The aerials and flight controller of a drone stand up through its lid and need a cover that radio passes through. It comes off by hand for service.

Datum: the underside of the cover at the centre of the lid's opening, +y to the rear. The opening is 146 x 186 mm. Four M4 hand knobs stand at (±80, ±102), where hard bosses carry the cover. A foam gasket runs round them, 175.5 x 219.5 mm outside.

To be covered:
- Flight controller, 94 x 44 mm, up to 12 mm high, with a 38 mm square top up to 32 mm. Leads reach x = ±62 at 8 mm height.
- Satellite receiver, 46 mm round, at (0, 50), top at 154.7 mm. A 5 mm foam pad on it is to be pressed by about a quarter, to steady its mast.
- Whip aerial, 6 mm thick, at (0, -44), top at 114 mm.

Rain, sun, airflow. 100 a year.

Metal or carbon would blind the aerials, so the cover is plastic. ASA stands the weather, and at 100 a year one raised forming tool is affordable. The sheet is trimmed, drilled and painted.

The shape follows its contents. A dome of 150 x 200 mm at the foot covers the flight controller and leads. An oval tower, 60 x 84 mm at its top, surrounds the satellite receiver. A narrow fin in front, 17 mm wide at its top, holds the whip. One box over all three would be far bulkier in the airflow. Tower and fin widen downwards by 2.6° a side, and the dome leans more, so the part releases from the tool.

The tower is 160 mm high with a 1.7 mm wall. Its roof lies 3.6 mm above the receiver and squeezes the 5 mm pad by 28%.

The flange is 176 x 220 mm and 2 mm thick, so it covers the gasket. Four 4.5 mm holes take the knobs.

The model, in build123d:

```python
"""Turret."""

import functools
import math
from build123d import *

FLANGE_X, FLANGE_Y, FLANGE_R, FLANGE_T, TURRET_WALL = 176, 220, 8, 2, 1.7
KNOB_X = 80
KNOB_Y = 102
DOME_X, DOME_Y, DOME_H, DOME_LEAN_X, DOME_LEAN_Y, DOME_CROWN, DOME_EDGE = 150, 200, 94, 8, 19, 60, 20
TOWER_AT, TOWER_X, TOWER_Y, TOWER_H, TOWER_LEAN, TOWER_EDGE = 50, 60, 84, 160, 2.6, 6
FIN_W, FIN_H, FIN_TOE, FIN_LEAN, FIN_DRAFT, FIN_CROWN, FIN_EDGE = 17, 149, -103, 14, 2.6, 40, 7
TURRET_BLEND, DECK_MARGIN = 2.5, 50
M4_CLEAR = 4.5
DOWN = (Align.CENTER, Align.CENTER, Align.MAX)


def tan(degrees):
    return math.tan(math.radians(degrees))


def corners(x, y):
    return [(x, y), (-x, y), (-x, -y), (x, -y)]


TURRET_SCREWS = corners(KNOB_X, KNOB_Y)


@functools.cache
def turret_body(wall):
    """Dome, tower and fin on a deck that is wider than the flange, wall inside the skin."""
    root, top = -FLANGE_T, FIN_H - wall
    with BuildPart() as dome:
        for z in (root, DOME_H - wall):
            with BuildSketch(Plane.XY.offset(z)):
                Rectangle(DOME_X - 2 * wall - 2 * z * tan(DOME_LEAN_X), DOME_Y - 2 * wall - 2 * z * tan(DOME_LEAN_Y))
        loft(ruled=True)
        fillet(dome.edges().filter_by(Axis.X).group_by(Axis.Z)[-1], DOME_CROWN - wall)
        fillet([e for e in dome.edges() if e.center().Z > 1 and abs(e.center().X) > 1], DOME_EDGE - wall)
    with BuildPart() as tower:
        with BuildSketch(Plane.XY.offset(TOWER_H - wall)):
            with Locations((0, TOWER_AT)):
                SlotOverall(TOWER_Y - 2 * wall, TOWER_X - 2 * wall, rotation=90)
        extrude(amount=root + wall - TOWER_H, taper=-TOWER_LEAN)
        fillet(tower.faces().sort_by(Axis.Z)[-1].edges(), TOWER_EDGE - wall)
    with BuildPart() as fin:
        for z in (root, top):
            nose = FIN_TOE + wall + z * tan(FIN_LEAN)
            with BuildSketch(Plane.XY.offset(z)), Locations((0, TOWER_AT)):
                Rectangle(FIN_W - 2 * wall + 2 * (top - z) * tan(FIN_DRAFT), TOWER_AT - nose, align=(Align.CENTER, Align.MAX))
        loft(ruled=True)
        fillet(fin.edges().filter_by(Axis.X).group_by(Axis.Z)[-1].sort_by(Axis.Y)[0], FIN_CROWN - wall)
        fillet([e for e in fin.edges() if abs(e.center().X) > 1 and e.center().Z > 1 and e.center().Y < TOWER_AT - 1], FIN_EDGE - wall)
    with BuildPart() as body:
        add(dome.part)
        for lobe, blend in ((tower, TURRET_BLEND + 1), (fin, TURRET_BLEND)):
            add(lobe.part)
            fillet([e for e in body.edges(Select.NEW) if e.center().Z > 1], blend + wall)
        with Locations((0, 0, 0 if wall else FLANGE_T)):
            Box(FLANGE_X + 2 * DECK_MARGIN, FLANGE_Y + 2 * DECK_MARGIN, 4 * FLANGE_T, align=DOWN)
        fillet(body.edges(Select.NEW), TURRET_BLEND + wall)
    return body.part


def flange_outline():
    return RectangleRounded(FLANGE_X, FLANGE_Y, FLANGE_R)


with BuildPart() as turret:
    with BuildSketch():
        flange_outline()
    extrude(amount=TOWER_H + 1)
    add(turret_body(0), mode=Mode.INTERSECT)
    add(turret_body(TURRET_WALL), mode=Mode.SUBTRACT)
    with Locations(*TURRET_SCREWS):
        Hole(M4_CLEAR / 2)

result = turret.part
```
